In a child's electronics kit, this three-stud module bridges two points of the circuit 56 mm apart. Three press studs stand in a row at 28 mm pitch, each riveted by a 2.5 mm tube through the module's top and a 0.3 mm brass strip with 6 mm eyes, 1.8 mm in all. The socket under each is 6 mm across down to 4.3 mm below the top face and widens there to 10.4 mm. Each end lets go at 7 to 11 N, and a child may well lift the module by its middle. Make 50,000 a year, with no edge that hurts a finger.

Lifting at the middle is the hard case. With 11 N held at each end, 28 mm away, the middle section sees 308 N·mm, just where the rivet hole weakens it.

I mould an ABS channel, open below, 69 x 13 mm and 3.6 mm deep. The depth stops 0.7 mm short of the sockets' wide rims. The top is 1.5 mm, which with the strip makes up the rivets' 1.8 mm.

That leaves the side walls to carry the bending. At 2 mm they bring the stress at the rim to about 29 MPa. At 1.2 mm it would be about 43 MPa, around the yield of ABS. The 9 mm between the walls still takes the strip's 6 mm eyes and the sockets' cups.

The holes are 2.6 mm for the 2.5 mm tubes. Ends are round and the top edge has a 0.7 mm radius for the fingers. The walls all draft toward the open side, and the straight holes are only 1.5 mm deep, so a plain two-part mould is enough.

The part in CadQuery (millimetres):

```python
"""Link."""

import cadquery as cq

PITCH = 28  # stud to stud
WALL = 1.5  # of the modules
DRAFT = 1
ROOT_R = 0.5  # inside corners of mouldings
RIVET_HOLE = 2.6
LINK_W, LINK_H = 13, 3.6
LINK_WALL = 2


def drafted(inset, height):
    """The link's outline extruded up from its open side; it narrows as it goes."""
    width = LINK_W - 2 * inset
    return (
        cq.Workplane("XY", origin=(0, 0, -LINK_H))
        .slot2D(2 * PITCH + width, width)
        .extrude(height, taper=DRAFT)
    )


def tray(wall, edge):
    """The link's body, open below."""
    room = drafted(wall, LINK_H - WALL).faces(">Z").edges().fillet(ROOT_R)
    return drafted(0, LINK_H).faces(">Z").edges().fillet(edge).cut(room)


link = (
    tray(LINK_WALL, 0.7)
    .faces(">Z")
    .workplane(origin=(0, 0, 0))
    .rarray(PITCH, 1, 3, 1)
    .hole(RIVET_HOLE)
)

result = link
```
